- A heart held up at the front of a small gift rover, the first thing the receiver sees.
- Stands in a blind socket in the top of a black arm: 3.8 mm wide, 4.4 mm front to back, 4.3 mm deep.
- Ribs in the socket leave 4.1 mm front to back, and 3.5 mm across at 1.3 mm behind the centre.
- Two spring pawls reach in from the sides to 1.45 mm from the middle. They lie between 0.2 mm behind and 0.7 mm ahead of the centre. Their square undersides are 1.35 mm above the socket's floor; their tops slope up to 2.6 mm at the socket's wall.
- Pushed in by hand from above, without glue.
- A finger may push its top backwards with 10 N.
- The tub's front wall is 10.2 mm behind the stem's centre.
- 100 a year; red, unpainted.

A backward push bends the stem, so I print the heart on its back in red PLA, with the layers running up the stem. The top is 18.8 mm above the arm: 188 N·mm on the 3.6 × 4.2 mm foot gives about 19 MPa, well under the 50 MPa or so that PLA holds along its layers.

The heart is 16 mm wide and 4.2 mm thick throughout, so heart and stem are one flat shape that needs no support. The stem is 4 mm wide and draws in to 3.6 mm just above the arm.

The foot is 4.3 mm long and stands on the socket's floor. A ramp at its end spreads the pawls as it goes in. They then close into a notch in each flank, with 0.15 mm of room. The notches are cut from the front only; behind them the flanks stay whole, where the side ribs grip.

CAD program (build123d, mm):

```python
"""Arm heart. Origin: the middle of the stem, where it enters the arm; the face looks along +x."""

import math
from build123d import *

ARM_THICK = 5
PAWL_TIP = 10
PAWL_HEIGHT = 3.3
PAWL_GAP = 0.7
PAWL_CATCH = 0.35
HEART_X = 10.2              # the heart's stem, from the front wall
HEART_WIDTH, HEART_HEIGHT, HEART_THICK, HEART_EDGE = 16, 16.2, 4.2, 0.4
HEART_LOBE_R, HEART_FLANK = 4.2, 8
HEART_RISE, HEART_STEM = 18.8, 4
HEART_POINT_R = 0.8         # cleft and point of the heart
TENON_WIDTH, TENON_STEP = 3.6, 0.6          # the stem draws in just above the arm
TENON_LENGTH, TENON_FOOT = 4.3, 1.2         # it stands on the socket's floor; a notch in each flank begins above its foot
TENON_LEAD, PAWL_PLAY = 0.8, 0.15           # the foot's ramp; the room round a pawl's nose in its notch


def heart_outline(width, height, lobe_r, leave):
    """A heart with its top at y = 0. Each flank leaves its lobe so many degrees under the widest place."""
    lobe = Vector(width / 2 - lobe_r, -lobe_r)
    cleft = Vector(0, lobe.Y + math.sqrt(lobe_r**2 - lobe.X**2))
    flank = lobe + Vector(lobe_r, 0).rotate(Axis.Z, -leave)
    with BuildSketch() as heart:
        with BuildLine():
            top = ThreePointArc(cleft, lobe + Vector(0, lobe_r), flank)
            TangentArc(flank, (0, -height), tangent=top % 1)
            mirror(about=Plane.YZ)
        make_face()
        fillet([v for v in heart.vertices() if abs(v.X) < 1e-3], HEART_POINT_R)
    return heart.sketch


stem, tenon = HEART_STEM / 2, TENON_WIDTH / 2
with BuildPart() as heart:
    with BuildSketch(Plane.YZ):
        with Locations((0, HEART_RISE)):
            add(heart_outline(HEART_WIDTH, HEART_HEIGHT, HEART_LOBE_R, HEART_FLANK))
        Polygon((0, -TENON_LENGTH), (tenon - PAWL_CATCH, -TENON_LENGTH), (tenon, TENON_LEAD - TENON_LENGTH), (tenon, 0),
                (stem, TENON_STEP), (stem, HEART_RISE / 2), (0, HEART_RISE / 2), align=None)
        mirror(about=Plane.YZ)
    extrude(amount=HEART_THICK / 2, both=True)
    chamfer(heart.edges().filter_by(Plane.YZ), HEART_EDGE)

    # Notches for the arm's pawls; behind them the flanks stay whole
    floor, low, high = tenon - PAWL_CATCH - PAWL_PLAY, TENON_FOOT - TENON_LENGTH, PAWL_HEIGHT - ARM_THICK + PAWL_PLAY
    with BuildSketch(Plane.YZ.offset(PAWL_TIP - PAWL_GAP - HEART_X)):
        Polygon((floor, low), (tenon, low), (tenon, high), (floor, high - TENON_LEAD), align=None)
        mirror(about=Plane.YZ)
    extrude(amount=HEART_THICK, mode=Mode.SUBTRACT)

result = heart.part
```
